Please design the longitudinal beam of a floor rail that carries a travelling robot arm. Each rail module is 2,000 mm long and has two beams.

Take the top of the sole plates as z = 0. Three sole plates, each 160 mm wide, cross under the beam at 660 mm centres and are welded to it. A steel guide bar, 180 × 24 mm, lies along the beam with its underside at z = 120 and is welded on from both sides. Cross ties butt against the inner side and can be cut to suit.

Dowels join the bars of neighbouring modules. The guide rail on the bar runs 27 mm outside the bar's middle. One bearing block presses down with up to 15 kN anywhere along it, except that at both ends of the floor rail the blocks stop with their middles over the last sole plate. The beam should sag less than 0.1 mm between sole plates. The whole installation has a mass limit, so weight counts. Dry indoor hall. 480 a year.

Sag governs here, with weight close behind. A closed section suits both, and it also resists the twist from a load that is off centre. I take S235 hollow section, 160 × 120 with 8 mm walls, sawn to 2,000 mm.

The 120 mm height fills the space between sole plates and guide bar. At 160 mm wide, the beam leaves 20 mm of the bar's width over for ledges, where the fillet welds lie.

With its rounded corners the section has I = 9.0×10⁶ mm⁴. For 15 kN in the middle of 660 mm, simply supported, sag is FL³/48EI = 0.05 mm. The ends overhang by 340 mm. With the guide bar welded on (I = 20×10⁶ mm⁴) and the next beam taking half the load, they sag half of Fa²(L + a)/3EI, or 0.07 mm. Stress there is at most 15,000 × 340 / 150,000 = 34 MPa. The outer ends of the floor rail have no next beam, but no block's middle passes the last sole plate there.

A beam weighs 64 kg; a solid bar of the same outline would weigh about 300 kg.

CAD program (CadQuery, mm):

```python
"""Rail beam, along y. The origin is its centre, 60 mm above the top of the sole plates."""

import cadquery as cq

MODULE = 2000
BEAM = (160, 120, 8)


def hollow_section(w, h, wall):
    return (
        cq.Sketch()
        .rect(w, h)
        .vertices()
        .fillet(2 * wall)
        .reset()
        .face(cq.Sketch().rect(w - 2 * wall, h - 2 * wall).vertices().fillet(wall), mode="s")
    )


result = cq.Workplane("XZ").placeSketch(hollow_section(*BEAM)).extrude(MODULE / 2, both=True)
```
